Walkers who wear our thigh cuffs on a road at dusk should be seen from behind. Add something to the cuff's band that returns headlight beams.

The band is soft, 2 mm thick and 60 mm high, and follows the back of the thigh with its outer face at a 53 mm radius. Edging tape laps 3.5 mm over its top and bottom. Distances run along the band's inner face from the middle of the back. A lace reel 29 mm across is centred 88 mm toward the leg's outer side; toward the inner side the band ends at 107 mm.

The addition must bend with the band each time the cuff is put on, and must stand rain and sweat. It carries no load. Two go on each unit, 4,000 a year.

A patch of reflective fabric 0.5 mm thick bends with the band and can be sewn straight onto its outer face.

It is 50 mm high. The edging leaves 53 mm, so 1.5 mm stays free above and below, and the patch does not ride up on the tape. Along the band it is 101 mm long, from 49 mm on the inner side to 52 mm on the outer. That wraps about 114° of the back, so it shows from behind and partly from either side. It stops 21 mm short of the lace reel.

The corners are rounded to 8 mm, so they are less likely to catch and peel. It is die cut flat, 105 mm long: the 101 mm is measured on the band's inner face, at 51 mm radius, and the patch lies on the outer one, at 53 mm.

The part in CadQuery (millimetres):

```python
"""Cuff reflector, as worn on the right thigh.

The origin is the centre of the back's curve, at half the band's height: x forward, y toward the leg's inner side, z up.
Lengths run round the back's curve from its inner end.
"""

import math
import cadquery as cq


def polar(r, angle):
    return r * math.cos(math.radians(angle)), r * math.sin(math.radians(angle))


FILM_T = 0.5
CUFF_R = 51
BAND_T, BAND_H = 2, 60
REFLECTOR_FROM, REFLECTOR_TO = 31, math.pi * CUFF_R - 28
REFLECTOR_H, CORNER_R = BAND_H - 10, 8
INNER_R = CUFF_R + BAND_T
OUTER_R = INNER_R + FILM_T

# the flat outline: x along the back's curve, y up
outline = (
    cq.Workplane("XY")
    .center((REFLECTOR_FROM + REFLECTOR_TO) / 2, 0)
    .rect(REFLECTOR_TO - REFLECTOR_FROM, REFLECTOR_H)
    .extrude(1)
    .edges("|Z")
    .fillet(CORNER_R)
    .faces("<Z")
    .edges()
)

# its edges, laid round the back and ruled square through the film
sides = []
for edge in outline.vals():
    steps = 4 + int(edge.Length() / 4)
    points = edge.positions([k / steps for k in range(steps + 1)])
    inner, outer = (
        cq.Edge.makeSpline(
            [cq.Vector(*polar(r, 90 + math.degrees(p.x / CUFF_R)), p.y) for p in points],
            parameters=[float(k) for k in range(steps + 1)],
        )
        for r in (INNER_R - 1, OUTER_R + 1)
    )
    sides.append(cq.Face.makeRuledSurface(inner, outer))

film = (
    cq.Workplane("XY")
    .circle(OUTER_R)
    .circle(INNER_R)
    .extrude(REFLECTOR_H / 2 + 2, both=True)
)
pieces = film.val().split(cq.Shell.makeShell(sides)).Solids()

result = cq.Workplane(obj=min(pieces, key=lambda piece: piece.Volume()))
```
